Moving cross-beam of a flatbed scanner. x from the machine's centre line, y from the laser beam's line, mm.
- Below, three rail carriages, four M3 threads each (x ±12.5, y ±10) about (−122, ±40) and (316, 0).
- Below, drive nut's block: M5 at x −92 and −78, y −40.
- On top, a 320 rail along y 0, middle x 123, M3 every 40; M4 stops at x −44.5 and 290.5.
- Optics block: M5 at x −272 and −182, y −25 and 68; 4 mm dowels at x −227, same y.
- Belt motor's bracket: M4 at x −92 and −68, y 1.7 and 75.7. Idler post, M4: (320, 38.7).
- Sensor, M3: x −35 and −28, y 21. Cable chain, M3: x 150 and 158, y −52.
- Room: x −323 to 373, y −77 to 109.
- A 0.4 kg head crosses at 10 m/s²; sag under 0.05.
- 250 a year.

The head's rail, the optics and the carriages all depend on one another, so they share one flat plate: 6061-T6, 654 x 147 x 10 mm, milled, drilled and anodised black.

Between the carriages it spans 438 mm. The head's 4 N at mid-span bends it by 4 × 438³/(48 × 69,000 × 12,250) = 0.008 mm, and the plate's own weight adds about 0.02 mm. Together they are inside the limit, so ribs or a box section would add work for nothing.

What is screwed on top goes in from above, into threads in the plate, except the idler post, whose screw comes from below. The carriages' twelve screws also go in from above, in counterbores 3.5 mm deep. The whole bridge can then be built on a bench and fixed to its carriages last. Two reamed holes of 3.98 mm grip the dowels, so the optics block comes back to within 0.15 mm of its place after removal. Plain 5.5 mm holes for the nut's block let it settle on the screw's line before tightening.

The part in CadQuery (millimetres):

```python
"""Bridge."""

from math import pi
import cadquery as cq

PITCH = {3: 0.5, 4: 0.7}  # metric coarse threads
CLEAR = {3: 3.4, 4: 4.5, 5: 5.5}  # their clearance holes


def grid(xs, ys):
    return [(x, y) for x in xs for y in ys]


def about(middle, half):
    return middle - half, middle + half


def row(middle, pitch, count):
    return [middle + pitch * (k - (count - 1) / 2) for k in range(count)]


def shifted(points, x, y):
    return [(p[0] + x, p[1] + y) for p in points]


def blind_tap(body, points, d, depth):
    """Threads of the given depth, with their core holes two pitches deeper."""
    body = body.pushPoints(points).hole(d, depth)
    return body.pushPoints(points).hole(d - PITCH[d], depth + 2 * PITCH[d])


BED_X = 123
PLATE_T = 10
PLATE_R = 8
PLATE_THREAD = 9
RAIL_L = 320
RAIL_PITCH = 40
RAIL_HOLES = 8
CARRIAGE_HOLES = (10, 12.5)
BUFFER_D = 15
BUFFER = (RAIL_L + BUFFER_D) / 2
Y_SPREAD = RAIL_PITCH  # the rail beside the lead screw has two carriages, this far from the middle
RAIL_X = (-122, 316)
SENSOR_OFF = 21
SENSOR_SCREWS = (0, 7)
Y_CARRIAGES = grid(RAIL_X[:1], about(0, Y_SPREAD)) + grid(RAIL_X[1:], (0,))
BRIDGE_X = (-316, 338)
BRIDGE_Y = (-62, 85)
SCREW_X = -85
NUT_Y = -40
MOUNT_SCREW = 7
X_SENSOR_AT = (BED_X - 158, SENSOR_OFF)
X_CHAIN_Y = -52
CHAIN_MOUTH = 40
CHAIN_SCREWS = (-5, -13)
HEAD_HALF = 32
TEETH = 20
BELT_PITCH = 2
BELT_T = 0.63
PULLEY_X = (-80, 320)
PULLEY_R = TEETH * BELT_PITCH / (2 * pi) - 0.254
BELT_Y = HEAD_HALF + BELT_T + PULLEY_R
HAT_SCREWS = grid(about(0, 12), about(0, 37))
OPTICS_X = -227
OPTICS_SCREWS, OPTICS_DOWELS = grid(about(OPTICS_X, 45), (-25, 68)), grid((OPTICS_X,), (-25, 68))
RAIL_SCREWS = row(0, RAIL_PITCH, RAIL_HOLES)
Y_CARRIAGE_SCREWS = [p for x, y in Y_CARRIAGES for p in grid(about(x, CARRIAGE_HOLES[1]), about(y, CARRIAGE_HOLES[0]))]

plate = (
    cq.Workplane("XY")
    .moveTo(sum(BRIDGE_X) / 2, sum(BRIDGE_Y) / 2)
    .rect(BRIDGE_X[1] - BRIDGE_X[0], BRIDGE_Y[1] - BRIDGE_Y[0])
    .extrude(-PLATE_T)
    .edges("|Z")
    .fillet(PLATE_R)
)

# rail, sensor, chain and bracket
plate = blind_tap(plate, shifted(grid(RAIL_SCREWS, (0,)), BED_X, 0), 3, 6)
plate = blind_tap(plate, grid([X_SENSOR_AT[0] + s for s in SENSOR_SCREWS], X_SENSOR_AT[1:]), 3, 6)
plate = blind_tap(plate, grid([BED_X + CHAIN_MOUTH + s for s in CHAIN_SCREWS], (X_CHAIN_Y,)), 3, 6.5)
plate = blind_tap(plate, shifted(HAT_SCREWS, PULLEY_X[0], BELT_Y), 4, PLATE_THREAD)

plate = (
    plate
    # buffers
    .pushPoints(grid(about(BED_X, BUFFER), (0,))).hole(4)
    # idler
    .pushPoints([(PULLEY_X[1], BELT_Y)]).hole(CLEAR[4])
    # carriages
    .pushPoints(Y_CARRIAGE_SCREWS).cboreHole(CLEAR[3], 6.5, 3.5)
    # nut
    .pushPoints(grid(about(SCREW_X, MOUNT_SCREW), (NUT_Y,))).hole(CLEAR[5])
    # optics and their dowels
    .pushPoints(OPTICS_SCREWS).hole(5)
    .pushPoints(OPTICS_DOWELS).hole(3.98)
)

result = plate
```
